Six of these pads cushion the end stops of a robot arm, so 6,000 are needed a year. Each is bonded to a steel plate, 36 × 26 mm and 3 mm thick, which two M5 button-head screws, 18 mm apart, clamp to a lug. The heads are 9.5 mm across and 2.75 mm high and must be reached with the pad in place. The free face has to stand 16 mm from the lug. A flat metal striker presses it with up to 19.5 kN at the drive's peak torque, and should not reach the screw heads. At the stops with that highest load, the striker covers only 27 mm of the pad's 36 mm length, measured from one end. Grease and oil mist are about.

NBR stands the grease and oil, and 80 Shore A is hard enough for so small a pad. It is moulded and vulcanised straight onto the plate, which is laid in the mould, so there is no glue line to peel.

The rubber is 13 mm high, which with the plate makes 16 mm. Two 10.5 mm holes run right through it, so the screws can be fitted and tightened from the front. The striker can press the pad in by 16 − 3 − 2.75 = 10.25 mm before it meets a head. I estimate 9 mm at peak torque. The striker leaves a strip of 9 mm free, with half a screw hole (43 mm²) in it, so it bears on about 755 − 9 × 26 + 43 = 564 mm². The pressure is then about 19,500 / 564 = 35 MPa, which is high for rubber, so that figure needs a press test, with a striker that covers the same 27 mm.

The sides have 2° of draft to leave the mould. The front edge is rounded 1.5 mm.

The model, in build123d:

```python
"""Stop buffer. 80 Shore A, vulcanised onto its steel plate, which button heads clamp. It gives 10 before they are reached; the drives' peak torques press it in 9."""

import math
from build123d import *

BUFFER = (36, 26, 16)
BUFFER_SCREWS, BUFFER_PLATE, BUTTON = 18, 3, (9.5, 2.75)  # the head of ISO 7380 M5


def facing(way, at):
    """The plane at that coordinate which looks that way. Its own x is the piece's x, or its y on the planes that look along x."""
    normal = Vector(*[(1 if way[0] == "+" else -1) * (way[1] == a) for a in "XYZ"])
    return Plane(Vector(*[at * (way[1] == a) for a in "XYZ"]), x_dir=(0, 1, 0) if way[1] == "X" else (1, 0, 0), z_dir=normal)


def polar(r, angle):
    return r * math.cos(math.radians(angle)), r * math.sin(math.radians(angle))


def ring(d, count, start=0, about=(0, 0)):
    return [(about[0] + polar(d / 2, start + 360 * k / count)[0], about[1] + polar(d / 2, start + 360 * k / count)[1]) for k in range(count)]


def outline(*corners):
    """A face through corners (u, v), or (u, v, radius) where one is rounded."""
    with BuildSketch(mode=Mode.PRIVATE) as sketch:
        points = [c[:2] for c in corners]
        area = sum(a[0] * b[1] - a[1] * b[0] for a, b in zip(points, points[1:] + points[:1]))
        Polygon(*(points if area > 0 else points[::-1]), align=None)
        for corner in corners:
            if len(corner) > 2:
                fillet(sketch.vertices().sort_by_distance((*corner[:2], 0))[0], corner[2])
    return sketch.sketch.face()


def rounded(u0, u1, v0, v1, r):
    return outline((u0, v0, r), (u1, v0, r), (u1, v1, r), (u0, v1, r))


def prism(face, plane, amount, taper=0, edge=0):
    """The face laid on the plane and extruded, with draft, and with its far edge rounded."""
    with BuildPart(mode=Mode.PRIVATE) as body:
        extrude(plane * face, abs(amount), dir=plane.z_dir * math.copysign(1, amount), taper=taper)
        if edge:
            fillet(body.faces().sort_by(Axis(plane.origin, plane.z_dir * amount))[-1].edges(), edge)
    return body.part.solid()


def buffer_outline():
    long, wide, _ = BUFFER
    return rounded(-long / 2, long / 2, -wide / 2, wide / 2, 3)


with BuildPart() as buffer:
    add(prism(buffer_outline(), facing("+Z", BUFFER_PLATE), BUFFER[2] - BUFFER_PLATE, 2, 1.5))
    with Locations([(x, y, BUFFER[2]) for x, y in ring(BUFFER_SCREWS, 2)]):
        Hole(BUTTON[0] / 2 + 0.5)

result = buffer.part
```
